We need the housing of a DN300 water valve; keep it light. Datum: where pipe and shaft axes cross.

- Pipe faces at ±39 mm. Each flange (raised face 370) has its own twelve M20 screws on 400, straddling the centre lines, reaching 33 to 38 past the face.
- Bonded rubber lining: seat 320 diameter, 64 wide; face recesses 356.
- Shafts: 35. Bushes 39 x 30 start at 162 above and below, and at 212 above.
- Actuator face at 270 above: four 11 mm holes on 102, at 45 degrees.
- Seal bush: 43, in the top 24.5 mm, its O-ring 44 across when free.
- Plug below: M42 x 1.5, 16 long, collar 49, seated at 212.

Loads: 15 bar inside, 39 kN on each side's bushes along the pipe, 500 Nm at the actuator face. Wet chambers. 1,500 a year.

Ring, neck, actuator flange and twelve screw points make an awkward shape to cut from solid, and 1,500 a year pays for a pattern. I choose ductile iron, sand cast and painted.

The mould parts at the middle plane, with 2 degrees of draft each way. The ring is only 371 mm across, enough to meet the raised faces. Separate lugs carry the screws and save the weight of a full-width rim; a 12 mm rib joins them. They are 50 mm deep and tapped through, so a screw reaching 33 mm still finds over 18 mm of thread.

The neck is 64 mm, leaving 12.5 mm of iron round the bushes. A 36 mm hole leaves a lip that stops each inner bush at 162 mm. Cones of 20 degrees a side lead in the bushes and the O-ring; the top one opens to 45 mm, wider than the free ring. Eight shallow notches vent the groove round the rubber on each pipe face.

CAD program (build123d, mm):

```python
"""Body."""

import math
from build123d import *

RING_D = 371
LENGTH = 78
LUGS = 12
LUG_CIRCLE = 400
LUG_THREAD = 20
LUG_R, LUG_W, LUG_FLARE, LUG_MOUTH = 20, 50, 10, 21
RIB_D, RIB_T, RIB_ROOT = 438, 12, 4
VENTS, VENT_START, VENT_DEPTH, VENT_R = 8, 37.5, 1.5, 2  # cast V notches that vent the groove round the rubber
NECK_D, NECK_R, BOSS_END = 64, 4, 214.5
DRAFT, FILLET, STOCK = 2, 3, 3
END_DRAFT, END_RISE = 1, 0.5  # the cast top and the boss's end fall away from the parting
TOP, FLANGE_D, FLANGE_T, FLANGE_R = 270, 125, 15, 2
FLANGE_HOLES, FLANGE_CIRCLE, FLANGE_START, FLANGE_HOLE_D = 4, 102, 45, 11
RECESS_D = 356
SEAT_D, SEAT_W, SEAT_R = 320, 64, 3  # the iron that the rubber wraps round
PROUD = 1.5
CURE_SHRINK = 0.05  # bonded rubber loses this share of its thickness as it cools; the mould allows for it
BEARING_D = 39
LIP_D, BEARING_AT = 36, 162  # an iron lip stops each inner bearing short of the liner
RELIEF_D, RELIEFS_AT, ENTRY_ANGLE = 40.5, (245, -192.5), 40  # let the bearings through to the cones that lead into their seats
BUSH_D, MOUTH_D = 43, 45
BUSH_DEPTH = 24.5
PLUG_FACE, SPOT_D, PORT_DEPTH = 212, 50, 17
PLUG_D = 42
PLUG_L = 16
LUG_START = 180 / LUGS
SLOPE = math.tan(math.radians(DRAFT))
UP = (Align.CENTER, Align.CENTER, Align.MIN)


def level(height):
    """Plane across the shaft, facing outward. The pipe lies along z and the shaft along y, with the actuator at +y."""
    return Plane((0, height, 0), x_dir=(1, 0, 0), z_dir=(0, height, 0))


def pipe_faces(distance):
    """The two planes across the pipe at a distance from the middle, facing outward."""
    return Plane.XY.offset(distance), Plane.XY.rotated((0, 180, 0)).offset(distance)


def moulded(cold, iron):
    """Where the mould puts a face of the liner so that it cools to its size, over the iron that it is bonded to."""
    return cold + CURE_SHRINK * (cold - iron)


def body_casting():
    """The body as it leaves the sand, with stock in the bore, on the pipe faces and on top."""
    half, waist, bore = LENGTH / 2 + STOCK, RING_D / 2 + SLOPE * LENGTH / 2, SEAT_D / 2 - STOCK
    corner = Vector(0, LUG_CIRCLE / 2).rotate(Axis.Z, -LUG_START)
    with BuildSketch() as lug:
        with BuildLine():
            nose = CenterArc((0, 0), LUG_R, LUG_FLARE - 90, 180 - 2 * LUG_FLARE)
            Polyline(nose @ 1, nose @ 1 + (nose % 1) * 1.5 * LUG_R, nose @ 0 - (nose % 0) * 1.5 * LUG_R, nose @ 0)
        make_face()
    with BuildPart() as ring:
        Cylinder(RIB_D / 2, RIB_T, rotation=(0, 0, 90))
        fillet(ring.edges().filter_by(GeomType.CIRCLE), FILLET)
        Box(2 * corner.X, 2 * RIB_D, LENGTH, mode=Mode.SUBTRACT)  # the rib ends at the lugs beside neck and plug
        with BuildSketch(Plane.XZ):
            Polygon((0, -half), (waist - SLOPE * half, -half), (waist, 0), (waist - SLOPE * half, half), (0, half), align=None)
        revolve(axis=Axis.Z)
        fillet(ring.edges(Select.NEW).filter_by(lambda e: e.length > LUG_W), RIB_ROOT)
    with BuildPart() as neck:  # plug boss, neck and top flange
        with BuildSketch(Plane.ZY) as section:
            under, root = TOP - FLANGE_T, TOP - FLANGE_T - SLOPE * (FLANGE_D - NECK_D) / 2
            Polygon((0, -TOP), (NECK_D / 2, -TOP), (NECK_D / 2, root), (FLANGE_D / 2, under), (FLANGE_D / 2, TOP + FLANGE_T), (0, TOP + FLANGE_T), align=None)
            fillet(section.vertices().group_by(Axis.Y)[2], FLANGE_R)
            fillet(section.vertices().group_by(Axis.Y)[1], NECK_R)
        revolve(axis=Axis.Y)
    with BuildPart() as vent:
        flank = (VENT_DEPTH + STOCK - VENT_R) * 2**0.5 + 2 * VENT_R
        Box(RING_D - SEAT_D, flank, flank, rotation=(45, 0, 0))
        fillet(vent.edges().filter_by(Axis.X), VENT_R)
    with BuildPart() as casting:
        with BuildSketch():
            with PolarLocations(LUG_CIRCLE / 2, LUGS, LUG_START):
                add(lug.sketch)
            Rectangle(2 * corner.X, 2 * (corner.Y + LUG_R))  # flat shoulders join the lugs beside neck and plug
            Circle(RECESS_D / 2)
        extrude(amount=LUG_W / 2, taper=DRAFT)
        fillet(casting.edges().group_by(Axis.Z)[-1], FILLET)
        mirror(about=Plane.XY)
        for part in neck.part, ring.part:
            add(part)
            fillet(casting.edges(Select.NEW), FILLET)
        for end in level(TOP + STOCK + END_RISE), level(-BOSS_END):
            for lean in -END_DRAFT, END_DRAFT:
                split(bisect_by=end.rotated((lean, 0, 0)), keep=Keep.BOTTOM)
        with BuildSketch(Plane.XZ):
            Polygon((0, -half), (bore, -half), (bore - SLOPE * half, 0), (bore, half), (0, half), align=None)
        revolve(axis=Axis.Z, mode=Mode.SUBTRACT)
        with Locations(*pipe_faces(half)), PolarLocations((RING_D + SEAT_D) / 4, VENTS, VENT_START):
            add(vent.part, mode=Mode.SUBTRACT)
    return casting.part


def liner_room():
    """What is turned out of the body for the liner: the seat, and a recess in each face."""
    with BuildPart() as room:
        Cylinder(RECESS_D / 2, moulded(LENGTH + 2 * PROUD, SEAT_W))
        with BuildSketch(Plane.XZ):
            with Locations((SEAT_D / 2, 0)):
                RectangleRounded(LENGTH, SEAT_W, SEAT_R, align=(Align.MIN, Align.CENTER))
        revolve(axis=Axis.Z, mode=Mode.SUBTRACT)
    return room.part


with BuildPart() as body:
    add(body_casting())
    add(liner_room(), mode=Mode.SUBTRACT)
    with Locations(*pipe_faces(LENGTH / 2)):
        Cylinder(LUG_CIRCLE / 2, 2 * STOCK, align=UP, mode=Mode.SUBTRACT)
    with Locations(*pipe_faces(LUG_W / 2)), PolarLocations(LUG_CIRCLE / 2, LUGS, LUG_START):
        CounterSinkHole(LUG_THREAD / 2, LUG_MOUTH / 2, LUG_W, 90)
    split(bisect_by=level(TOP), keep=Keep.BOTTOM)
    with Locations(level(TOP)):
        Hole(LIP_D / 2)
        CounterSinkHole(BUSH_D / 2, MOUTH_D / 2, BUSH_DEPTH, ENTRY_ANGLE)  # leads the O-ring in
        with PolarLocations(FLANGE_CIRCLE / 2, FLANGE_HOLES, FLANGE_START):
            Hole(FLANGE_HOLE_D / 2, FLANGE_T + STOCK)
    for height in RELIEFS_AT:
        with Locations(level(height)):
            CounterSinkHole(BEARING_D / 2, RELIEF_D / 2, abs(height) - BEARING_AT, ENTRY_ANGLE)
    with Locations(level(-PLUG_FACE)):
        Cylinder(SPOT_D / 2, PLUG_L, align=UP, mode=Mode.SUBTRACT)
        Hole(PLUG_D / 2, PORT_DEPTH)

result = body.part
```
